Hollow shaft for a robot joint's motor, 2,500 rpm, about 3 N m at peak; 6,000 a year. All positions run from the end face that meets the gear's cam.

Outside:
- the cam's 40.022 mm recess, 1.7 mm deep, with six M3 screws on a 33 mm circle that reach in 8 mm
- a grease seal for a 40 mm shaft, 3.2 to 7.2 mm
- bearing 40 × 52 × 7, 8 to 15 mm
- magnet ring, 51 mm bore, bonded, 16 to 43 mm, put on from the cam's end
- the same bearing, 44.5 to 51.5 mm, put on from the other end
- a brake hub with a 36.96 mm bore, pressed on up to 61.1 mm

Inside: a 25 mm tube passes through and turns slowly. A seal, 31 mm outside, runs on it from 41.5 to 45.5 mm. From 60 mm on, the tube carries a 31 mm sensor ring.

The bearings' inner rings reach a radius of 22.4 mm. Grease stays on the cam's side.

Bearings, a rubbing lip and a press fit share this shaft, so the surface decides the material: 42CrMo4, turned, hardened by induction and ground on its seats.

One 40 mm seat serves cam, seal and front bearing, and is ground in a single pass. Both bearing seats have 0.012 mm of interference. Their shoulders are 42 mm across, so they touch the inner rings only.

The magnets sit on 50.96 mm, which leaves a film for adhesive, and stop against a 54 mm collar, 1 mm wide. The brake hub's seat is 37 mm, 0.04 mm over the hub's bore.

The bore is 26 mm, 0.5 mm clear of the tube all round. It opens to 31 mm for the seal and to 32.4 mm at the rear, so the sensor ring turns with 0.7 mm of air. Under the brake hub 2.3 mm of wall remains.

The M3 threads lie midway between bore and seat, with 2 mm of steel on either side.

The model, in CadQuery:

```python
"""Large rotor shaft. The end face that meets the cam, the brief's zero, lies at z = -3; +z runs from there toward the brake."""

import math
import cadquery as cq

SLIP = 0.04  # off the diameter of a pilot
SEAT = 0.012  # interference of a bearing on the rotor shaft, or in it
LEAD = 0.5  # lead-in chamfer
BREAK = 0.3  # broken edge
PITCH = {2.5: 0.45, 3: 0.5, 4: 0.7, 5: 0.8, 6: 1, 8: 1.25}
WEAR_RING, WEAR_PLAY = 0.8, 0.4  # 0.15 of the play is left with all sizes at their limits
MAGNET_OVER = 2
BRAKE_SPRINGS = 3

# lip, output bearing and output
neck_end = -62.2
lip = neck_end + (WEAR_RING + WEAR_PLAY)
main_seal = (70, 78, 5)
main_bearing = (60, 90, 13)
main0 = lip + main_seal[2]
main1 = main0 + main_bearing[2]

# strain wave gear
flex0 = main1 + 4.2
spline0 = flex0 + 23.8
spline1 = spline0 + 14
cam_screw, cam_count, cam_r = (3, 20), 6, 16.5

# motor
shaft0, shaft_bore_r = spline1 - 2, 13
rotor_seal = (40, 47, 4)
front_bearing = (40, 52, 7)
rear_bearing = front_bearing
front0 = spline1 + rotor_seal[2] + 2
front1 = front0 + front_bearing[2]
rotor_bore_r = 25.5
stack = 23
stack0 = front1 + 1 + MAGNET_OVER
stack1 = stack0 + stack
rear0 = stack1 + MAGNET_OVER + 1.5
rear1 = rear0 + rear_bearing[2]
tube_seal = (25, 31, 4)  # between rotor shaft and cable tube
mouth_r = 16.2  # of the rotor shaft's bore
seal1 = rear0 + 1
steady0 = seal1 + 0.5

# brake
stub_r = 18.5
lining = 0.8
star = 1.5
washer = (43.5, 51.6, 0.7, 1.6)  # bore, outside, sheet and fitted height
brake0 = rear1 + 3.5
star0 = brake0 + lining
star1 = star0 + star
brake1 = star1 + lining + (BRAKE_SPRINGS - 1) * washer[2] + washer[3]

# ground seats: for cam, seal and front bearing, for the magnets, and for the rear bearing
front_r = (front_bearing[0] + SEAT) / 2
seat_r, low, high = rotor_bore_r - SLIP / 2, stack0 - MAGNET_OVER, stack1 + MAGNET_OVER
rear_r, step = (rear_bearing[0] + SEAT) / 2, rear1 - 0.2
seal_r, seal0 = tube_seal[1] / 2, seal1 - tube_seal[2]

rotor_shaft_profile = [
    (shaft_bore_r, shaft0),
    (front_r - LEAD, shaft0),
    (front_r, shaft0 + LEAD),
    (front_r, front1),
    (front_r + 1, front1),
    (front_r + 1, low),
    (seat_r - LEAD, low),
    (seat_r, low + LEAD),
    (seat_r, high),
    (rotor_bore_r + 1.5, high),
    (rotor_bore_r + 1.5, high + 1),
    (rear_r + 1, high + 1),
    (rear_r + 1, rear0),
    (rear_r, rear0),
    (rear_r, step - BREAK),
    (rear_r - BREAK, step),
    (stub_r, step),
    (stub_r, brake1 - BREAK),
    (stub_r - BREAK, brake1),
    (mouth_r + BREAK, brake1),
    (mouth_r, brake1 - BREAK),
    (mouth_r, steady0 + 2),
    (seal_r, steady0),
    (seal_r, seal0),
    (shaft_bore_r, seal0),
]

shaft = cq.Workplane("XZ").polyline(rotor_shaft_profile).close().revolve(360, (0, 0), (0, 1))

# blind threads for the cam screws
d = cam_screw[0]
engaged = spline0 + cam_screw[1] - shaft0
thread = math.ceil(2 * (engaged + 1.5 * PITCH[d])) / 2
depth = thread + 2 * PITCH[d]

cam_places = cq.Workplane("XY", origin=(0, 0, shaft0)).polarArray(cam_r, 0, 360, cam_count)
threads = cam_places.circle(d / 2).extrude(thread)
cores = cam_places.circle((d - PITCH[d]) / 2).extrude(depth)

result = shaft.cut(threads).cut(cores)
```
